Forty of these a year close the small trays in which a sprung carriage keeps a 0.5 mm line tight. With lengths from the tray's front and heights from the finger's underside, the lid's seat is 25 mm long, spans heights 7.4 to 28, and lies between 1.6 and 4 mm from the tray's middle plane. Three 2 mm steel pins, reaching 4 mm from that plane, stand at length 3, height 18; at 7.6, 23.7; and at 18.8, 13. Each carries a roller loaded with up to 42 N, shared with the tray. At height 18 lie a carriage body 5.4 mm wide and 4.6 high, and a spring 5.4 across. The carriage's cross bar, 8 mm wide and 2.5 long, stops with its rear at 19.5 and travels 3 mm forward. A fixed cross bar, 8 wide and 2 long, starts at 5.5 and takes the spring's 41 N at most, also shared. The closed tray slides into a fitting window, and the line must be laid in before closing.

The pins have to be held at both ends anyway, so they can hold the lid too. Their holes are drilled to 1.95 mm, and the 0.05 mm of interference grips without a screw. Chamfers on the inner face help the lid find all three pins at once. Once the tray is in its window, the window's rim backs up their grip.

Half a roller's load on one hole is 21 N, over 2 mm of pin and about 2.1 mm of depth: 5 MPa, little for nylon. PA12 bears the press fit, slides well against the carriage, and comes from the powder printer without tools.

The lid fills the 2.4 mm seat. A groove 1.3 mm deep guides the carriage along its whole path, so it cannot cock. Two windows go right through: a short one that holds the fixed bar, and one 7 mm long whose rear edge is the carriage's stop and in which, where the lid faces outward, its movement can be seen.

CAD program (build123d, mm):

```python
"""Housing lid. Pressed on to the three pins once the line is laid in; the flange's window then keeps it shut"""

from build123d import *

BASE_L = 32
PLAY, LEAD_IN = 0.2, 0.3  # between printed pieces
PLATE_T = 7
FLANGE_REAR = BASE_L - PLATE_T
HOUSING_W = 8
HOUSING_Z = 6
HOUSING_H = 23
HOUSING_SIDE = 2.4
HOUSING_FLOOR = 1.4
HOUSING_ROOF = 1
HOUSING_GAP = HOUSING_W - 2 * HOUSING_SIDE
SPRING_Z = 18
WINDOW_H, SEAT_X, WINDOW_X, WINDOW_L = 5, 5.5, 12.5, 7
WAY_W = 5.8  # guides the carriage over its whole length
ROLLERS = [(3, SPRING_Z), (7.6, 23.7), (18.8, 13)]
PIN_PILOT = 1.9
SEAT_T = 2
FROM_X = (Align.MIN, Align.CENTER, Align.MIN)


def lead_in_hole(diameter, depth=None):
    CounterSinkHole(diameter / 2, diameter / 2 + LEAD_IN, depth, 90)


def housing_ways():
    """What housing and lid have alike: the carriage's way, the two windows and the pins' holes."""
    with BuildPart() as ways:
        with Locations((SEAT_X, 0, SPRING_Z - WINDOW_H / 2)):
            Box(FLANGE_REAR - SEAT_X, WAY_W, WINDOW_H, align=FROM_X)
        with BuildSketch(Plane.XZ):
            for x, length in ((SEAT_X, SEAT_T + PLAY), (WINDOW_X, WINDOW_L)):
                with Locations((x, SPRING_Z)):
                    Rectangle(length, WINDOW_H, align=(Align.MIN, Align.CENTER))
            with Locations(ROLLERS):
                Circle(PIN_PILOT / 2)
        extrude(amount=HOUSING_W / 2, both=True)
    return ways.part


ways = housing_ways()
with BuildPart() as part:
    with Locations((0, HOUSING_GAP / 2, HOUSING_Z + HOUSING_FLOOR + PLAY)):
        Box(FLANGE_REAR, HOUSING_SIDE, HOUSING_H - HOUSING_FLOOR - HOUSING_ROOF - 2 * PLAY, align=Align.MIN)
    chamfer(part.faces().sort_by(Axis.X)[0].edges().sort_by(Axis.Y)[-1], LEAD_IN)
    add(ways, mode=Mode.SUBTRACT)
    with Locations(Plane.XZ.offset(-HOUSING_GAP / 2)):
        with Locations(ROLLERS):
            lead_in_hole(PIN_PILOT, HOUSING_SIDE)

result = part.part
```
